- Connects a busbar behind a 12 kV breaker to the fixed stem of its vacuum interrupter. One per pole, 6,000 a year.
- Datum: its own axis, horizontal; x forward from the interrupter's axis, z up.
- Busbar: 10 mm thick with a 17 mm hole, held by an M16 x 35 bolt with 6.5 mm of washers on a face at x -111.
- Stem: upright, end face 40 mm across at z -15, tapped M12. An M12 x 40 cap screw with a 1.1 mm washer clamps it from above; the head is 18 mm across and 12 high.
- A plug (spigot 20 x 4 mm, head 25 x 3) covers the screw.
- Epoxy is cast round everything from x -109 forward, to a radius of 37 mm at the rear and 41 at the front.
- 630 A continuous, 25 kA for 4 s; the busbar may pull 500 N sideways.

Current, two clamped joints and a firm hold in the resin shape this piece. I turn it from 45 mm copper bar, 133 mm long, mill the stem's end and silver it, so that the joints stay low in resistance.

The rear face takes the busbar, with an M16 thread 35 mm deep. A groove 2 mm deep, 12 mm in from that face, locks the bar lengthwise in the resin. There 1,119 mm² remain round the thread, or 0.56 A/mm² at 630 A. At 25 kA it is 22 A/mm², which warms it by about 13 K in 4 s.

At the front, a flat 15 mm below the axis meets the stem on about 1,000 mm². The screw's head sits in a 20 mm well with its floor on the axis, so 15 mm of copper are clamped. A second flat, 18 mm above the axis, seats the plug. Both flats keep the bar from turning in the resin.

The model, in CadQuery:

```python
"""Upper terminal."""

import math
import cadquery as cq

CLEAR = {3: 3.4, 4: 4.5, 5: 5.5, 6: 6.6, 8: 9, 10: 11, 12: 13}
THREAD_PITCH = {3: 0.5, 4: 0.7, 5: 0.8, 6: 1, 8: 1.25, 10: 1.5, 12: 1.75, 16: 2, 20: 1.5, 42: 1.5}
RUN_OUT, DRILL_ANGLE = 3, 140  # a blind hole is drilled so many pitches deeper than its thread
BODY_L = 120
TERMINAL_D, TERMINAL_X, TERMINAL_M, TERMINAL_DEPTH = 45, -111, 16, 35  # bar joint: one M16, for a bar 10 thick
TERMINAL_FLAT = 15
TERMINAL_GROOVE = (41, -99, 6)
UPPER_END = 22
PLUG_SEAT = 18
PLUG_D = 20
STEM_COLLAR = 40
STEM_M = 12


def tap_drill(size):
    return math.ceil(round(10 * (size - THREAD_PITCH[size]), 1)) / 10


def tapped(size, depth):
    """A blind thread along x, and the core hole that runs on beyond it to the drill's point."""
    core = tap_drill(size) / 2
    core_depth = depth + RUN_OUT * THREAD_PITCH[size]
    point = core / math.tan(math.radians(DRILL_ANGLE / 2))
    return (
        cq.Workplane("XY")
        .polyline([
            (0, 0),
            (0, size / 2),
            (depth, size / 2),
            (depth, core),
            (core_depth, core),
            (core_depth + point, 0),
        ])
        .close()
        .revolve(360, (0, 0, 0), (1, 0, 0))
    )


def groove(root, x, width):
    """A groove round the x axis, from x on."""
    return cq.Workplane("YZ", origin=(x, 0, 0)).circle(TERMINAL_D).circle(root / 2).extrude(width)


def terminal_bar(end, flat_from, top_flat):
    """A terminal before it is drilled: along x, with a groove that keys it in the epoxy, and its flats."""
    bar = (
        cq.Workplane("YZ", origin=(TERMINAL_X, 0, 0))
        .circle(TERMINAL_D / 2)
        .extrude(end - TERMINAL_X)
        .faces(">X").edges().fillet(3)
        .faces("<X").edges().chamfer(1)
        .cut(groove(*TERMINAL_GROOVE))
    )
    waste = cq.Workplane("XY").box(BODY_L, BODY_L, TERMINAL_D, centered=(False, True, False))
    return (
        bar
        .cut(waste.translate((flat_from, 0, -TERMINAL_FLAT - TERMINAL_D)))
        .cut(waste.translate((flat_from, 0, top_flat)))
    )


UPPER_BAR = (UPPER_END, -STEM_COLLAR / 2 - 4, PLUG_SEAT)

stem_hole = cq.Workplane("XY").circle(CLEAR[STEM_M] / 2).extrude(TERMINAL_D, both=True)
plug_hole = cq.Workplane("XY").circle(PLUG_D / 2).extrude(TERMINAL_D)

result = (
    terminal_bar(*UPPER_BAR)
    .cut(tapped(TERMINAL_M, TERMINAL_DEPTH).translate((TERMINAL_X, 0, 0)))
    .cut(stem_hole)
    .cut(plug_hole)
)
```
